Job: join a pair of links to an eye in the drive of a rescue spreader, and keep the two links parallel.

The eye is 26 mm thick and carries a PTFE-lined bush, 22 mm bore by 25 mm long, centred on its mid-plane. The links are 7.5 mm thick with 20 mm eyes. Their inner faces belong 13.1 mm from the mid-plane, one on each side. The fixed walls of the yoke stand 21.5 mm from the mid-plane on both sides, but beyond half opening two of the four joints move out ahead of them.

The eye swings up to 48° against the links. In the last degrees of opening it loads the pin with 138 kN, half of which goes to each link. Nobody tends this joint once the tool is built, so nothing may work loose. Each tool has four: 1,600 a year.

A stepped pin sets the spacing by itself. The middle is 21.96 mm across and runs in the bush with 0.04 mm of play. It is 26.2 mm long, so a link pressed against each shoulder clears the eye by 0.1 mm. The ends are 20.04 mm, a 0.04 mm press fit in the links.

The pin is 41.2 mm long and stops 0.9 mm short of each wall. The press fits hold it without clips. Should one slip, the walls keep the pin in, except where it has moved out ahead of them.

Each link's 69 kN acts 10.6 mm from the centre of its half of the bush: 730 N m, or 730 MPa in the middle. 42CrMo4 at 48 HRC yields at about 1,400 MPa. The 10 mm bore saves 25 g a pin where bending hardly needs the metal.

The pin is turned, hardened and then ground on both diameters, because both fits depend on hundredths. The ends have 0.4 mm chamfers to start the links. A grinding wheel can't leave a sharp inside corner, so the shoulders have a radius there, 0.3 mm at most. It would stop a sharp-edged link up to 0.3 mm short of its shoulder. The links' designer is therefore asked for a 0.5 mm chamfer on both sides of each eye, which clears the radius whichever way round a link goes on. That leaves the link 0.48 mm of shoulder to rest on all round, and 6.5 mm of its thickness to grip the pin.

The part in CadQuery (millimetres):

```python
"""Link pin. Turns in a bush; a link is pressed on against each shoulder."""

import cadquery as cq

ARM_T = 26
PIN_D = 22
PIN_BORE = 10
LINK_T = 7.5
EYE_D = 20
PLAY = 0.04
TIGHT = 0.04
CORNER_R = 0.3  # the most that grinding may leave; a 0.5 chamfer on the links' eyes clears it
LINK_Z = ARM_T / 2 + 0.1
PIN_L = 2 * (LINK_Z + LINK_T)


def shaft(d, length):
    """A plain diameter along X."""
    return cq.Workplane("YZ").circle(d / 2).extrude(length / 2, both=True)


pin = (
    shaft(EYE_D + TIGHT, PIN_L)
    .edges("%CIRCLE")
    .chamfer(0.4)
    .union(shaft(PIN_D - PLAY, 2 * LINK_Z))
    .cut(shaft(PIN_BORE, PIN_L))
    .faces("|X")
    .edges(cq.selectors.RadiusNthSelector(-2))  # the shoulders' inside corners
    .fillet(CORNER_R)
)

result = pin
```
